Grippers bolt to this last piece of a 12 kg robot arm. Angles are from the camera's side, counterclockwise as seen from the arm.

- Tool side: ISO 9409-1-50-4-M6, with threads at 45° and the 6 mm pin hole at 0°. Its face lies 14.15 mm from the arm's end face.
- Arm side: a 62 mm bore for centring, behind an O-ring recess 66 mm wide and 1.2 mm deep. Six M4 × 10 screws on a 72 mm circle, the first at 30°, and a 3 mm pin at 15°.
- A light ring, 87 mm outside and 82.3 mm inside, must be kept from sliding off the arm's end.
- Inside, a circuit board stands on three M3 posts with 6 mm studs, on a 50 mm circle at 90°, 210° and 330°.
- Torque about the axis reaches 87 N m when the brake slips.
- Tools are changed often. IP54. 1,000 a year.

Tool changes wear threads, so I use 7075 and give the M6 holes 9 mm of thread, 1.5 diameters. Nearly everything is concentric, which makes it a turned part, drilled afterwards.

The front is the standard's 63 mm pilot with a 31.5 mm recess, both 6 mm deep. Behind it a flange of 86.4 mm covers the light ring's edge. The flange is 8.15 mm thick, so the M4 heads sink below its face and stay clear of the tool. At 87 N m each of the six screws resists 87 / (6 × 0.036) = 403 N, by friction between the faces.

On the back a centring rim stands 2.7 mm high. It crosses the 1.2 mm O-ring recess and still enters the bore by 1.5 mm. The centre is closed, so no dirt gets in through the tool face. All tool and board threads are blind, and the board's posts stand between the M6 holes.

The model, in CadQuery:

```python
"""Tool flange.

z runs from the tool toward the arm, x toward the camera. The arm's end face lies at z = -42, the tool face at z = -56.15.
"""

from math import cos, radians, sin
import cadquery as cq

FLANGE_OFFSET = 113.15
SLIP = 0.02  # off the radius of a spigot
LEAD = 0.5  # lead-in chamfer
PITCH = {3: 0.5, 6: 1}
CLEAR = {4: 4.5}
HEAD = {4: 7}  # ISO 4762
SUNK = 0.3  # a head lies this far below its face
PIN_D = 3
PIN_ROOM = 4.5
REAM_STOCK = 0.2
PORT = 57
DECK_THREAD = 7
BODY_R, BODY_BORE_R, BODY_L = 43.5, 31, 42
TOOL_FACE = FLANGE_OFFSET - PORT
TOOL_BOLT_R, TOOL_SCREWS, TOOL_PIN_ANGLE = 36, 6, 15
ISO_BOLT_R, ISO_PILOT_R, ISO_RECESS_R, ISO_PIN_D, ISO_STEP = 25, 31.5, 15.75, 6, 6  # ISO 9409-1-50-4-M6
ISO_THREAD, ISO_PIN_DEPTH = 9, 7
TOOL_POST_R = 25
TOOL_POST_ANGLES = (90, 210, 330)


def polar(r, angle):
    return r * cos(radians(angle)), r * sin(radians(angle))


def drilled(m, depth):
    """Depth of the core hole under a blind thread."""
    return depth + 1.5 * PITCH[m]


TOOL_POSTS = [polar(TOOL_POST_R, a) for a in TOOL_POST_ANGLES]
TOOL_PIN = [polar(TOOL_BOLT_R, TOOL_PIN_ANGLE)]

front, step, pilot = -TOOL_FACE, ISO_STEP - TOOL_FACE, BODY_BORE_R - SLIP
rim_r, spigot_top = BODY_R - 0.3, 2.7 - BODY_L

profile = [
    (0, step),
    (ISO_RECESS_R, step),
    (ISO_RECESS_R, front + LEAD),
    (ISO_RECESS_R + LEAD, front),
    (ISO_PILOT_R - LEAD, front),
    (ISO_PILOT_R, front + LEAD),
    (ISO_PILOT_R, step),
    (rim_r - 2.5, step),
    (rim_r, step + 2.5),
    (rim_r, -BODY_L),
    (pilot, -BODY_L),
    (pilot, spigot_top - 0.3),
    (pilot - 0.3, spigot_top),
    (pilot - 2, spigot_top),
    (pilot - 2, -BODY_L),
    (0, -BODY_L),
]

flange = cq.Workplane("XZ").polyline(profile).close().revolve(360, (0, 0), (0, 1))

# Tool face: ISO threads and pin hole
flange = (
    flange.copyWorkplane(cq.Workplane("XY", origin=(0, 0, front)))
    .polarArray(ISO_BOLT_R, 45, 360, 4)
    .circle(6 / 2)
    .cutBlind(ISO_THREAD)
    .polarArray(ISO_BOLT_R, 45, 360, 4)
    .circle((6 - PITCH[6]) / 2)
    .cutBlind(drilled(6, ISO_THREAD))
    .pushPoints([(ISO_BOLT_R, 0)])
    .circle(ISO_PIN_D / 2)
    .cutBlind(ISO_PIN_DEPTH)
    .pushPoints([(ISO_BOLT_R, 0)])
    .circle((ISO_PIN_D - REAM_STOCK) / 2)
    .cutBlind(ISO_PIN_DEPTH + 1)
)

# Step: counterbored screws into the arm
flange = (
    flange.copyWorkplane(cq.Workplane("XY", origin=(0, 0, step)))
    .polarArray(TOOL_BOLT_R, 30, 360, TOOL_SCREWS)
    .circle(CLEAR[4] / 2)
    .cutBlind(10)
    .polarArray(TOOL_BOLT_R, 30, 360, TOOL_SCREWS)
    .circle((HEAD[4] + 0.5) / 2)
    .cutBlind(4 + SUNK)
)

# Arm side: pin hole and threads for the posts
flange = (
    flange.copyWorkplane(cq.Workplane("XY", origin=(0, 0, -BODY_L)))
    .pushPoints(TOOL_PIN)
    .circle(PIN_D / 2)
    .cutBlind(-PIN_ROOM)
    .pushPoints(TOOL_PIN)
    .circle((PIN_D - REAM_STOCK) / 2)
    .cutBlind(-(PIN_ROOM + 1))
    .pushPoints(TOOL_POSTS)
    .circle(3 / 2)
    .cutBlind(-DECK_THREAD)
    .pushPoints(TOOL_POSTS)
    .circle((3 - PITCH[3]) / 2)
    .cutBlind(-drilled(3, DECK_THREAD))
)

result = flange
```
